The front of a model rocket needs a blunt, smooth nose that suits a space-cruiser look. It is glued for good into a paper tube 34.0 mm outside and 33.0 mm in bore, whose square front edge is the datum. There is room for 85 mm ahead of that edge and 20 mm inside the tube. It meets the air stream, and the ground at up to 6 m/s. The safety code forbids metal, and the part may weigh 8 g at most because the smallest motor leaves no more. The wood in stock is cedar, at 0.37 g/cm³. Production is 2,000 a year.

The mass limit rules out the simple answer. Turned from solid cedar, this nose would be about 49 cm³ and weigh 18 g. A hollow HIPS moulding weighs about 7 g.

The outside is an ogive, tangent to the 34 mm tube so that no edge shows, 73 mm long and ending in a ball of 6 mm radius. The round tip gives the blunt look and has no point to break on landing.

A 10 mm shoulder, 32.8 mm in diameter at the step, enters the bore with 0.2 mm of play for glue. The step bears on the tube's edge and takes the push in flight.

The core draws out through the open rear end, so shoulder and bore have 0.6 degrees of draft. The bore stays nearly straight for the first 30 mm or so; the wall is 1.7 mm just ahead of the step and falls to 0.8 mm where the inside begins to follow the ogive.

The model, in CadQuery:

```python
"""Nose cone."""

import math
import cadquery as cq

SHOULDER_PLAY = 0.2  # on a moulded shoulder in its tube
BODY_D = 34
BODY_BORE = 33
NOSE_L, NOSE_TIP = 73, 6
WALL = 0.8
SHOULDER_WALL = 0.85
DRAFT = 0.6
SHOULDER_L = 10
SLOPE = math.tan(math.radians(DRAFT))


def ogive(d, length, tip, shoulder):
    """A tangent ogive with a ball tip, on a shoulder whose half section runs from z = 0 down to the axis."""
    flank = ((length - tip) ** 2 + (d / 2) ** 2 - tip**2) / (d - 2 * tip)
    slope = math.asin((length - tip) / (flank - tip))
    blend = (tip * math.cos(slope), flank * math.sin(slope))
    tip_angle = (math.pi / 2 + slope) / 2
    tip_mid = (tip * math.cos(tip_angle), length - tip + tip * math.sin(tip_angle))
    flank_mid = (d / 2 - flank + flank * math.cos(slope / 2), flank * math.sin(slope / 2))
    return (
        cq.Workplane("XZ")
        .moveTo(0, length)
        .threePointArc(tip_mid, blend)
        .threePointArc(flank_mid, (d / 2, 0))
        .polyline(shoulder, includeCurrent=True)
        .close()
        .revolve(360, (0, 0, 0), (0, 1, 0))
    )


d = BODY_D
bore = BODY_BORE
length = NOSE_L
tip = NOSE_TIP
shoulder_l = SHOULDER_L

seat, end = (bore - SHOULDER_PLAY) / 2, -shoulder_l
edge = seat - shoulder_l * SLOPE
mouth, depth = edge - SHOULDER_WALL, shoulder_l + length
core = (
    cq.Workplane("XZ")
    .polyline([(0, end), (mouth, end), (mouth - depth * SLOPE, end + depth), (0, end + depth)])
    .close()
    .revolve(360, (0, 0, 0), (0, 1, 0))
)
room = ogive(
    d - 2 * WALL, length - WALL, tip - WALL, [(d / 2 - WALL, end), (0, end)]
).intersect(core)
piece = ogive(d, length, tip, [(seat, 0), (edge, end), (0, end)]).cut(room)

result = piece
```
